Shaft for a 1.5 kW servo motor, 3,000 rpm at most. Positions run rearwards from the motor's mounting face.

- Customer's hub: 19 h6 from −58 to −8, key 6 x 6 x 40 with P9 fit, M6 thread 18 mm deep
- Seal from −5.8 to 1.2, its lip on 25 mm at −3.8
- Front bearing, bore 25, from 3 to 18, inner ring 33.6 mm outside; a DIN 471 circlip holds it in front
- Rotor core, bore 36 ±0.035, from 22.5 to 72.5, pressed on from behind
- Rear bearing, bore 20, from 78 to 92, inner ring 28.6 mm outside
- Sensor hub, from 102 to 115, bore 8 up to its magnet at 112.5, M3 set screw at 106.5

It carries 670 N across at −33, 200 N along, and 21.5 N m from the core to the key.

Everything has to slide on from one end or the other, so the diameters fall both ways from a 40 mm collar that stops the rotor core. C45 bar is turned in two chuckings, milled, and induction-hardened on the seal's track; journals, core seat and shaft end are then ground between centres, which puts them on one axis.

The core seat is 36.05 +0.011/0. Against the core's bore this gives 0.015 to 0.096 mm of press, enough to carry the torque without a key.

Steps of 31 and 26 mm back the bearings and stay within their inner rings. The 25 mm journal runs on forward as the seal's track. Plain C45 is too soft for that: it has about 200 HB, and a lip at 3.9 m/s needs 45 HRC, some 420 HB, or it wears a groove and leaks. So the journal is induction-hardened to at least 45 HRC from −6 to −1 before it is ground, deep enough to leave 0.3 mm of hard skin afterwards. That takes in the lip at −3.8 and ends 2.7 mm short of the circlip's groove.

Bending is highest at the 19 mm shoulder: 670 N x 25 mm / 673 mm³ = 25 MPa, low for C45. The keyway is 3.5 mm deep and open at the shaft's end. A flat 0.5 mm deep on the tail takes the set screw, so its burr cannot jam the hub.

The model, in CadQuery:

```python
"""Shaft."""

import cadquery as cq
from math import radians, tan

LEAD_IN = 0.5
FRONT_L = 16.5
HOUSING_L = 50
REAR_Z = FRONT_L + HOUSING_L
REAR_SPIGOT_L = 6
FRONT_BEARING = 25, 52, 15  # 6205, sealed, clearance C3
REAR_BEARING = 20, 47, 14  # 6204, sealed
FRONT_BEARING_Z, REAR_BEARING_Z = 3, 78
RETAINER_Z = FRONT_BEARING_Z + FRONT_BEARING[2]
JOURNAL_FIT = 0.01  # k5
CIRCLIP_GROOVE_D = 23.9
CIRCLIP_GROOVE_W = 1.3
SHEET, SHEETS = 0.5, 100
STACK_L = SHEET * SHEETS
STACK_END_Z = REAR_Z + REAR_SPIGOT_L
STACK_Z = STACK_END_Z - STACK_L
SEAT_D = 36
SEAT_FIT = 0.05  # on a plain, ground seat
SHAFT_D, SHAFT_L, SHOULDER_Z = 19, 58, -8
KEY_W, KEY_L, KEY_SET_BACK, KEYWAY_DEPTH = 6, 40, 1.5, 3.5
KEY_FIT = 0.02
END_THREAD_L, END_MOUTH = 18, 6.8
TAIL_MOUTH = 3  # centre for grinding
FRONT_STEP_D, COLLAR_D, COLLAR_L, REAR_STEP_D = 31, 40, 2, 26
TAIL_D, TAIL_Z, TAIL_END_Z, TAIL_FLAT, TAIL_FLAT_L = 8, 102, 110, 0.5, 6.5
MAGNET_HUB_PLAY = 0.02


def lean(depth, angle):
    return depth * tan(radians(angle))


def half_section(points):
    """A section through the Z axis, from (r, z) points, to be revolved."""
    return cq.Workplane("XZ").polyline(points).close()


SEAT_Z, SEAT_END_Z = STACK_Z, STACK_END_Z + 1
FRONT_JOURNAL_R, REAR_JOURNAL_R = (FRONT_BEARING[0] + JOURNAL_FIT) / 2, (REAR_BEARING[0] + JOURNAL_FIT) / 2
CORE_SEAT_R = (SEAT_D + SEAT_FIT) / 2
TAIL_R = (TAIL_D - MAGNET_HUB_PLAY) / 2
JOURNAL_END_Z = REAR_BEARING_Z + REAR_BEARING[2] + 1
NECK_R = 8
KEYWAY_L, KEYWAY_W = KEY_L + KEY_SET_BACK, KEY_W - KEY_FIT
# The front journal is also the seal's track: induction-hardened to at least 45 HRC from -6 to -1, then ground
SHAFT_FRONT = [(SHAFT_D / 2 - 0.8, -SHAFT_L), (SHAFT_D / 2, 0.8 - SHAFT_L), (SHAFT_D / 2, SHOULDER_Z), (FRONT_JOURNAL_R - 0.5, SHOULDER_Z),
               (FRONT_JOURNAL_R, SHOULDER_Z + 1), (FRONT_JOURNAL_R, RETAINER_Z), (FRONT_STEP_D / 2, RETAINER_Z),
               (FRONT_STEP_D / 2, SEAT_Z - COLLAR_L), (COLLAR_D / 2, SEAT_Z - COLLAR_L)]
SHAFT_REAR = [(TAIL_R - LEAD_IN, TAIL_END_Z), (TAIL_R, TAIL_END_Z - LEAD_IN), (TAIL_R, TAIL_Z), (NECK_R - LEAD_IN, TAIL_Z), (NECK_R, TAIL_Z - LEAD_IN),
              (NECK_R, JOURNAL_END_Z), (REAR_JOURNAL_R - LEAD_IN, JOURNAL_END_Z), (REAR_JOURNAL_R, JOURNAL_END_Z - 1), (REAR_JOURNAL_R, REAR_BEARING_Z),
              (REAR_STEP_D / 2, REAR_BEARING_Z), (REAR_STEP_D / 2, SEAT_END_Z), (CORE_SEAT_R - LEAD_IN, SEAT_END_Z), (CORE_SEAT_R, SEAT_END_Z - 1),
              (CORE_SEAT_R, SEAT_Z), (COLLAR_D / 2, SEAT_Z)]

shaft = half_section([(0, -SHAFT_L), *SHAFT_FRONT, *SHAFT_REAR[::-1], (0, TAIL_END_Z)]).revolve(360, (0, 0, 0), (0, 1, 0))

circlip_groove = (
    cq.Workplane("XY")
    .workplane(offset=FRONT_BEARING_Z)
    .circle(FRONT_JOURNAL_R + 1)
    .circle(CIRCLIP_GROOVE_D / 2)
    .extrude(-CIRCLIP_GROOVE_W)
)
shaft = shaft.cut(circlip_groove)

shaft = shaft.faces("<Z").workplane().cskHole(6, END_MOUTH, 60, depth=END_THREAD_L)

tail_centre_l = lean(TAIL_MOUTH / 2, 60)
tail_centre = cq.Solid.makeCone(0, TAIL_MOUTH / 2, tail_centre_l, pnt=cq.Vector(0, 0, TAIL_END_Z - tail_centre_l))
shaft = shaft.cut(cq.Workplane(obj=tail_centre))

keyway = (
    cq.Workplane("XZ")
    .workplane(offset=SHAFT_D / 2 - KEYWAY_DEPTH)
    .center(0, -SHAFT_L)
    .slot2D(2 * KEYWAY_L, KEYWAY_W, 90)
    .extrude(KEY_W)
)
shaft = shaft.cut(keyway)

tail_flat = (
    cq.Workplane("XZ")
    .workplane(offset=TAIL_R - TAIL_FLAT)
    .center(0, TAIL_END_Z)
    .rect(TAIL_D, 2 * TAIL_FLAT_L)
    .extrude(1)
)
shaft = shaft.cut(tail_flat)

result = shaft
```
